Design the arm that carries one front caster wheel of a 20 kg robotic mower and lets it swivel. Datum: the swivel axis at ground level, y forward, x to the arm's side.

- Two plain bushes of 8 mm bore guide the stem between z = 129 and 173. A spray skirt round it, 17 mm in bore and 22 mm outside, ends at z = 119.
- The stem's top, at z = 194, carries a magnet for the lift sensor: when the mower is lifted, the stem must drop 8 mm in its bushes. A cap is held by a 2 mm cross pin at z = 186.
- The wheel is 100 mm across and 49 mm wide, centred on x = 0, y = -30, z = 50.
- Its two bearings, 8 mm bore, lie at x = -10 to -3 and 9 to 16. The wheel needs slight end play, and must come off for service.
- Knock: 490 N upward at the wheel.
- No welding. Mud and wet grass.
- 120,000 a year.

One rod can be stem, arm and axle, and nothing has to be welded. It crosses above the wheel at z = 112, goes down 40 mm to the side and turns back in as the axle. That takes three bends, all of 12 mm radius. The crossing clears the tyre by about 15 mm, and the bend below the stem clears the skirt by about 2.

The knock acts about 50 mm from the top of the side leg: 490 × 50 / 49 mm³ = 500 MPa. Annealed steel would stay bent, so I use 42CrMo4, bent soft and then hardened and tempered. The rod is 7.94 mm, so bearings and bushes still slide on after hardening and coating.

A 2 mm cross hole at x = 17 takes a pin that stops the wheel on one side. The rod ends at x = -10.4 with an M4 thread, 9 mm deep. A washer screw drawn up on that end leaves 0.4 mm of play and comes out for service.

The model, in CadQuery:

```python
"""Caster arm."""

import cadquery as cq

TRAIL = 30
CASTER_R = 50
ARM_D, ARM_OFFSET, ARM_BEND, ARM_Z = 8, 40, 12, (112, 194)  # the arm crosses over the wheel and ends at these heights
ARM_ROD = 7.94  # 5/16 inch, so that the bearings still slide on after hardening and coating
CASTER_BEARING, CASTER_BEARING_Z = (8, 12.5, 22, 7), (-10, 9)  # 608 with seals
WHEEL_FLOAT = 0.4  # the axle screw draws up on the arm's end and leaves the wheel this play
ARM_THREAD, ARM_DRILL = (4, 9), (3.3, 11.5)  # size and depth of its M4 thread and of the drilled hole
CASTER_DROP = 8
CASTER_TOWER_Z = 172
BUSH_FLANGE = 1

ARM_END = CASTER_BEARING_Z[0] - WHEEL_FLOAT
ARM_PATH = [(0, 0, ARM_Z[1]), (0, 0, ARM_Z[0]), (ARM_OFFSET, 0, ARM_Z[0]), (ARM_OFFSET, -TRAIL, CASTER_R), (ARM_END, -TRAIL, CASTER_R)]
ARM_PIN_X = CASTER_BEARING_Z[1] + CASTER_BEARING[3] + 1
ARM_PIN_WAY = (cq.Vector(*ARM_PATH[2]) - cq.Vector(*ARM_PATH[3])).normalized()


def arm_pin(length):
    middle = cq.Vector(ARM_PIN_X, -TRAIL, CASTER_R)
    plane = cq.Plane(origin=middle, xDir=(1, 0, 0), normal=ARM_PIN_WAY)
    return cq.Workplane(plane).circle(1).extrude(length / 2, both=True)


def bent_path(points, radius):
    """A wire through the points, with its square corners rounded."""
    points = [cq.Vector(*p) for p in points]
    edges, start = [], points[0]
    for before, corner, after in zip(points, points[1:], points[2:]):
        way_in = (corner - before).normalized()
        way_out = (after - corner).normalized()
        bend_start = corner - way_in * radius
        bend_end = corner + way_out * radius
        edges.append(cq.Edge.makeLine(start, bend_start))
        edges.append(cq.Edge.makeTangentArc(bend_start, way_in, bend_end))
        start = bend_end
    edges.append(cq.Edge.makeLine(start, points[-1]))
    return cq.Wire.assembleEdges(edges)


STEM_CAP_Z = CASTER_TOWER_Z + BUSH_FLANGE + CASTER_DROP
STEM_PIN_Z = STEM_CAP_Z + 5

arm = (
    cq.Workplane("XY", origin=ARM_PATH[0])
    .circle(ARM_ROD / 2)
    .sweep(bent_path(ARM_PATH, ARM_BEND))
)
arm = arm.cut(arm_pin(20))
arm = arm.cut(cq.Workplane("YZ", origin=(0, 0, STEM_PIN_Z)).circle(1).extrude(ARM_D, both=True))
for d, depth in (ARM_DRILL, ARM_THREAD):
    arm = arm.cut(cq.Workplane("YZ", origin=ARM_PATH[-1]).circle(d / 2).extrude(depth))

result = arm
```
